A servo motor needs an end plate that carries the rear bearing, closes the housing and holds the encoder. Datum: the face toward the encoder cover, on the axis; z toward the housing.

- Housing: its end at z = 6, its bore 53 mm, its outline 60 mm square with cut-back corners.
- Tie screws, M3, at (25.7, -15.5) and each quarter turn; cover screws, M3, at (25.7, 15.5) and each quarter turn.
- Bearing 12 x 32 x 10 from z = -3.85 to 6.15, held by a plate with two M2.5 screws at radius 21, 120° and 300°.
- Encoder ears seat at z = -6, M2.5 screws at radius 21, 60° and 240°.
- The cover's gasket has a 47.8 mm hole.
- The shaft and its circlip need a 20 mm opening.
- Bearing load: 93 N radial, 140 N axial.
- Water must not pass the housing joint.
- 3,000 a year.

The bearing is deeper than the 6 mm plate, so a round boss, 47.4 mm across and 6 high, grows toward the encoder. It gives the bearing its depth, centres the gasket and carries the encoder's ears on its end.

At this volume a die casting in A380 pays. The bearing's seat, the 27 mm hole, the boss and the spigot, inside and out, have no draft and are turned, and so is the O-ring's groove, an undercut; the screw holes are drilled and tapped. The outline has 1.5° of draft.

The seat is 32 mm across and 9.85 deep. The bearing therefore stands 0.15 mm proud, and the plate clamps its outer ring instead of landing on the casting. A 27 mm hole passes shaft and circlip and leaves a 2.5 mm ledge under the ring.

Toward the housing, a 52.96 mm spigot has a groove for a 1 mm O-ring, with 0.8 mm left between groove and bore: 20% squeeze.

Six cored pockets, 4.5 deep, thin the metal round the bearing. The ribs between them are 6 mm wide, and two of them take the clamp plate's threads.

The part in CadQuery (millimetres):

```python
"""Rear shield. Origin on the face under the cover's gasket."""

from math import cos, radians, sin, tan
import cadquery as cq

LEAD_IN = 0.4
FRAME = 60
LOBE = 19
BARREL = 59.5
REAR_Z = 37
HOUSING_Z = 43
TIE_AT = (25.7, -15.5)
DRAFT_OUT, DRAFT_IN = 1.5, 3
BORE_REAR = 53
SPIGOT_PLAY = 0.04
SPIGOT_H = 3.6
SPIGOT_WALL = 2.5
GROOVE_W = 1.4
GROOVE_DEPTH = 0.8
GROOVE_FROM = 0.8
REAR_BEARING = (12, 32, 10)
REAR_NIP = 0.15  # the rear bearing stands out of its seat, so that the retainer clamps the narrowest ring too
REAR_BEARING_Z = HOUSING_Z + REAR_NIP - REAR_BEARING[2]
REAR_POCKET = (18.8, 23.3, 6, 4.5)
REAR_PILOT_D, REAR_PILOT_H, REAR_WEB_HOLE = 47.4, 6, 27
INNER_SCREW_R, RETAINER_TURNS, ENCODER_TURNS = 21, (120, 300), (60, 240)


def polar(r, angle):
    return r * cos(radians(angle)), r * sin(radians(angle))


def turned(point, angle):
    c, s = cos(radians(angle)), sin(radians(angle))
    return point[0] * c - point[1] * s, point[0] * s + point[1] * c


TIES = [turned(TIE_AT, 90 * k) for k in range(4)]
COVER_SCREWS = [(x, -y) for x, y in TIES]
RETAINER_SCREWS = [polar(INNER_SCREW_R, a) for a in RETAINER_TURNS]
ENCODER_SCREWS = [polar(INNER_SCREW_R, a) for a in ENCODER_TURNS]
INNER_TAP_DEPTH = 6.2


def frame_outline():
    """The motor's section: four flats, with the corners cut back to the barrel for the fixing bolts."""
    return (
        cq.Sketch()
        .rect(FRAME, 2 * LOBE)
        .rect(2 * LOBE, FRAME)
        .circle(BARREL / 2)
        .clean()
        .reset()
        .vertices()
        .fillet(1.5)
        .reset()
    )


def pockets(inner, outer, rib, depth):
    """Six cored pockets round a bearing hub, with ribs between them; they rise from z = 0."""
    outline = cq.Sketch().circle(outer).circle(inner, mode="s")
    for k in range(3):
        outline = outline.rect(FRAME, rib, angle=60 * k, mode="s")
    outline = outline.reset().vertices().fillet(1.5).reset()
    return (
        cq.Workplane("XY")
        .placeSketch(outline)
        .extrude(depth, taper=DRAFT_IN)
        .faces(">Z")
        .edges()
        .fillet(0.8)
    )


def spigot_profile(bore, root, way):
    """Half section of a shield's spigot with its O-ring groove and lead-in."""
    r, groove, inner = (bore - SPIGOT_PLAY) / 2, bore / 2 - GROOVE_DEPTH, bore / 2 - SPIGOT_WALL
    steps = [(inner, 0), (r, 0), (r, GROOVE_FROM), (groove, GROOVE_FROM), (groove, GROOVE_FROM + GROOVE_W), (r, GROOVE_FROM + GROOVE_W),
             (r, SPIGOT_H - LEAD_IN), (r - LEAD_IN, SPIGOT_H), (inner, SPIGOT_H)]
    return [(x, root + way * z) for x, z in steps]


def turning(points):
    """A half section, revolved about z."""
    return cq.Workplane("XZ").polyline(points).close().revolve(360, (0, 0, 0), (0, 1, 0))


length, seat, floor = HOUSING_Z - REAR_Z, REAR_BEARING[1] / 2, REAR_BEARING_Z - REAR_Z

rim = frame_outline().wires().val()
foot = rim.offset2D(-length * tan(radians(DRAFT_OUT)), "intersection")[0]
shield = cq.Workplane(obj=cq.Solid.makeLoft([foot, rim.translate(cq.Vector(0, 0, length))], True))

shield = shield.union(turning(spigot_profile(BORE_REAR, length, 1)))
shield = shield.union(turning([
    (0, 0), (REAR_PILOT_D / 2, 0), (REAR_PILOT_D / 2, LEAD_IN - REAR_PILOT_H),
    (REAR_PILOT_D / 2 - LEAD_IN, -REAR_PILOT_H), (0, -REAR_PILOT_H),
]))
shield = shield.cut(turning([
    (0, -REAR_PILOT_H), (REAR_WEB_HOLE / 2, -REAR_PILOT_H), (REAR_WEB_HOLE / 2, floor), (seat, floor),
    (seat, length - LEAD_IN), (seat + LEAD_IN, length), (0, length),
]))
shield = shield.cut(pockets(*REAR_POCKET).rotate((0, 0, 0), (1, 0, 0), 180).translate((0, 0, length)))

shield = shield.cut(cq.Workplane("XY").pushPoints(TIES + COVER_SCREWS).circle(1.5).extrude(length))
shield = shield.cut(
    cq.Workplane("XY", origin=(0, 0, length)).pushPoints(RETAINER_SCREWS).circle(1.25).extrude(-INNER_TAP_DEPTH)
)
shield = shield.cut(
    cq.Workplane("XY", origin=(0, 0, -REAR_PILOT_H)).pushPoints(ENCODER_SCREWS).circle(1.25).extrude(INNER_TAP_DEPTH)
)

result = shield
```
